- Iron core of one of three electromagnets that swing a feeder bowl to and fro, 100 pulls a second.
- It must pull an armature with a mean force of 232 N. The armature is 96 mm wide and 40 mm high and stands 1.1 mm ahead of the poles at rest.
- The line of pull passes the bowl's upright axis at 118 mm, and the pole face is centred on it. The armature may swing 0.2° toward it and must not touch.
- The coil has 630 turns and carries 1.35 A at 200 V, 50 Hz. With its former and resin it is 15.5 mm thick all round and 46 mm long, and it slides on from the pole side.
- A steel wall 106 mm wide carries the core from behind. Its top is 25 mm above the pole's middle.
- Free height: 44 mm below the pole's middle, 52 mm above.
- Dry factory air, 10 to 40 °C. 300 a year.

The pull sets the pole area. Across two gaps of 1.1 mm, 630 × 1.35 A gives µ0 × 850 / 2.2 mm = 0.49 T rms. A centre leg of 32 × 40 mm and two outer legs of 16 × 40 mm make 2,560 mm², so B²/2µ0 gives about 240 N. At the same current, a 35 mm stack would give only 210 N.

The flux alternates, so solid steel would heat up with eddy currents. I stack 80 stamped E sheets of 0.5 mm and weld them. The outer legs and the back are 16 mm, because each carries half the centre leg's flux. At 200 V the core sees a peak of at most 200 / (4.44 × 50 × 630 × 1,280 mm²) = 1.1 T, short of saturation.

The windows are 16 × 48 mm, which takes the coil's 15.5 mm with 0.5 mm to spare. Two facing windows also yield a 96 × 16 mm strip for the armature, so little sheet is wasted.

The pole faces are ground. At 0.2° the outer edge, 166 mm out, closes by 0.58 mm and keeps 0.5 mm.

The model, in CadQuery:

```python
"""Magnet core."""

import cadquery as cq

BOWL_MAGNET = dict(leg=32, stack=40)


def make_core(leg, stack):
    """E laminations of the scrapless series."""
    slots = (
        cq.Workplane("XY")
        .center(0, 0.75 * leg)
        .rarray(1.5 * leg, 1, 2, 1)
        .rect(leg / 2, 1.5 * leg)
        .extrude(stack / 2, both=True)
    )
    return (
        cq.Workplane("XY")
        .box(3 * leg, 2 * leg, stack, centered=(True, False, True))
        .cut(slots)
    )


result = make_core(**BOWL_MAGNET)
```
